- Plug-in contact that grips a busway tab 6.35 mm thick and carries 200 A. Three serve the phases and one the earth.
- Datum: the face it is mounted on. That face has an M6 screw in the middle and two 3.1 mm holes, 8 mm either side of it along the busway. For the phases it is a copper bar 25 wide and 6 thick; for earth, 1.5 mm steel.
- The screw's washer is 11.8 across. Its head stands 4.9 high and must be reached after mounting.
- A separate steel spring presses the contact shut from outside.
- Room: the phase contacts pass through a sleeve 23.7 x 39.7 mm inside, spring included. Guards end 54 mm from the earth contact's mounting face, and the contact must stay short of that.
- It is pushed on blind, a little off line. Air up to 40 °C, indoors; faults up to 200 kA until fuses clear.
- 4,000 a year.

A tab gripped from both sides shares its current, so I fold one strip into two leaves. Each is 25 x 1.5 mm, together 75 mm²: 200 / 75 = 2.7 A/mm².

The material is CuCr1Zr, silver plated. It conducts less well than pure copper but stays hard when warm, so the leaves keep their shape for years. They are formed to close further than 6.35 mm, and the steel spring adds to that. Leaves exactly 6.35 mm apart would only touch the tab and leave all the pressing to the spring, so the free gap is 5.35 mm. The tab then parts each leaf by 0.5 mm, 41 mm above the foot, and the leaf presses back with 3 x 128,000 x 7.0 / 41³ x 0.5 = about 20 N. Off the tab the leaves' outsides stand 5.35 + 2 x 1.5 = 8.35 mm apart. A spring with its wires 9.15 mm apart, right for leaves that don't close further, would hang loose there and could drop off. I ask the spring's designer to bring the wires 1 mm closer, to 8.15 mm. At 4,000 a year of one pattern, stamping pays.

The foot is 15 mm wide inside, room for the 11.8 mm washer, and the screw is driven through the mouth. Above it the leaves draw in to a straight grip 9.4 mm long. The last 5 mm flare out to about 10.6 mm, which catches a tab that is off line.

Two half-sheared pegs, 3 mm across and 0.9 high, drop into the mounting holes and stop the foot turning with the screw. They are shorter than the 1.5 mm steel, so the same piece serves the earth. At about 51 mm high it stays behind the guards.

The model, in CadQuery:

```python
"""Stab."""

import cadquery as cq

SHEET = 1.5
BUS_T = 6.35
PINCH = 1  # the free gap is this much less than the tab's thickness, so that the leaves press on it
STAB_H = 51
BAR_W = 25
PEG_D = 3
PEG_H = 0.9
PEGS = (-8, 8)


def strip(t, *points):
    """Section of a strip along its centre line, bent at an inside radius of t."""
    s = cq.Workplane("YZ")
    # up one side of the strip, across its end and back down the other
    for line, begin in ((points, cq.Workplane.moveTo), (points[::-1], cq.Workplane.lineTo)):
        line = [cq.Vector(*p) for p in line]
        ways = [(b - a).normalized() for a, b in zip(line, line[1:])]
        sides = [cq.Vector(-w.y, w.x) * (t / 2) for w in ways]
        start, end = line[0] + sides[0], line[-1] + sides[-1]
        s = begin(s, start.x, start.y)
        for i, corner in enumerate(line[1:-1]):
            before, after = ways[i], ways[i + 1]
            setback = 1.5 * t * (after - before).Length / (after + before).Length
            a = corner - before * setback + sides[i]
            b = corner + after * setback + sides[i + 1]
            s = s.lineTo(a.x, a.y).tangentArcPoint((b.x, b.y), relative=False)
        s = s.lineTo(end.x, end.y)
    return s.close()


def contact(grips, height, width, pegs, *bores):
    """Two leaves that close on a blade, with a flared mouth. Half-sheared pegs keep the foot from turning."""
    leg, neck = 8.25, (grips - PINCH + SHEET) / 2
    half = [(leg, SHEET / 2), (leg, height - 15 - leg + neck), (neck, height - 15), (neck, height - 4), (neck + 2.5, height)]
    p = strip(SHEET, *[(-y, z) for y, z in half[::-1]], *half).extrude(width / 2, both=True)
    for d, x in bores:
        p = p.cut(cq.Workplane("XY").center(x, 0).circle(d / 2).extrude(SHEET))
    peg = cq.Workplane("XY").pushPoints([(x, 0) for x in pegs]).circle(PEG_D / 2).extrude(-PEG_H)
    return p.union(peg).cut(peg.translate((0, 0, SHEET)))


result = contact(BUS_T, STAB_H, BAR_W, PEGS, (6.4, 0))
```
